- Holds a servo motor on the rear face of a robot's elbow housing and lets its toothed belt be tensioned.
- Datum: the motor's axis and the housing's rear face; x to the right, y up, seen from behind.
- Motor: 60 mm square flange, 50 mm pilot, four 5.5 mm holes on a 70 mm circle at 45°. It hangs forward through an opening in the housing.
- Housing threads: M5 at (20, 42), (−22, 42) and (−12, 61), for button-head screws 2.75 mm high. The belt runs 8 mm behind the face and passes over the edge of the last one's head, where a cap head would rub it.
- The driven pulley's axis is at (50, 107). The motor needs about 1.3 mm of belt adjustment each way.
- The motor's pulley begins 6.5 mm behind the face.
- Keep clear of 14 mm cover bosses at (−36, 43) and (0, −42).
- Load: belt pull of 170 N at the motor's peak, and a 1.65 kg motor.
- 300 a year, indoors under a cover.

One flat plate between motor and pulley is enough, so it is laser cut from S235, 4.76 mm thick. That fits in the 6.5 mm before the pulley and gives the four M5 motor screws nearly a full diameter of thread, tapped straight into the plate. No nuts are needed where no spanner reaches.

The pilot hole is 50.3 mm, because the belt sets the motor's place and a close fit would gain nothing. The three housing screws pass through upright slots, 5.5 mm wide with 3 mm of travel. The driven pulley lies 25° off the vertical, so 1.5 mm of slide changes the belt's centre distance by 1.5 × cos 25° = 1.36 mm each way.

All three slots are above the motor, on the side toward the driven pulley. The outline follows them up and narrows at the top. Its left edge passes the upper boss with about 1 mm to spare, and the lower edge still clears the other boss when the motor is right down.

The part in CadQuery (millimetres):

```python
"""J4 motor plate."""

import cadquery as cq

CLEARANCE = {3: 3.4, 4: 4.5, 5: 5.5, 6: 6.6, 8: 9, 10: 11, 16: 18}
SERVO_CIRCLE, SERVO_SCREW, SERVO_PILOT = 70, 5, 50
PLATE = 4.76
J4_PLATE, J4_PLATE_SLOTS = [(26, -26), (26, 44), (-8, 68), (-21, 62), (-26, -26)], [(20, 42), (-22, 42), (-12, 61)]
J4_PLATE_RADIUS = 6
J4_TRAVEL = 3

slot_width = CLEARANCE[SERVO_SCREW]
slot_angle = 90

plate = (
    cq.Workplane("XY")
    .polyline(J4_PLATE)
    .close()
    .offset2D(J4_PLATE_RADIUS, "arc")
    .extrude(PLATE)
)

result = (
    plate
    .pushPoints([(0, 0)])
    .circle(SERVO_PILOT / 2 + 0.15)
    .cutThruAll()
    .polarArray(SERVO_CIRCLE / 2, 45, 360, 4)
    .circle(SERVO_SCREW / 2)
    .cutThruAll()
    .pushPoints(J4_PLATE_SLOTS)
    .slot2D(J4_TRAVEL + slot_width, slot_width, slot_angle)
    .cutThruAll()
)
```
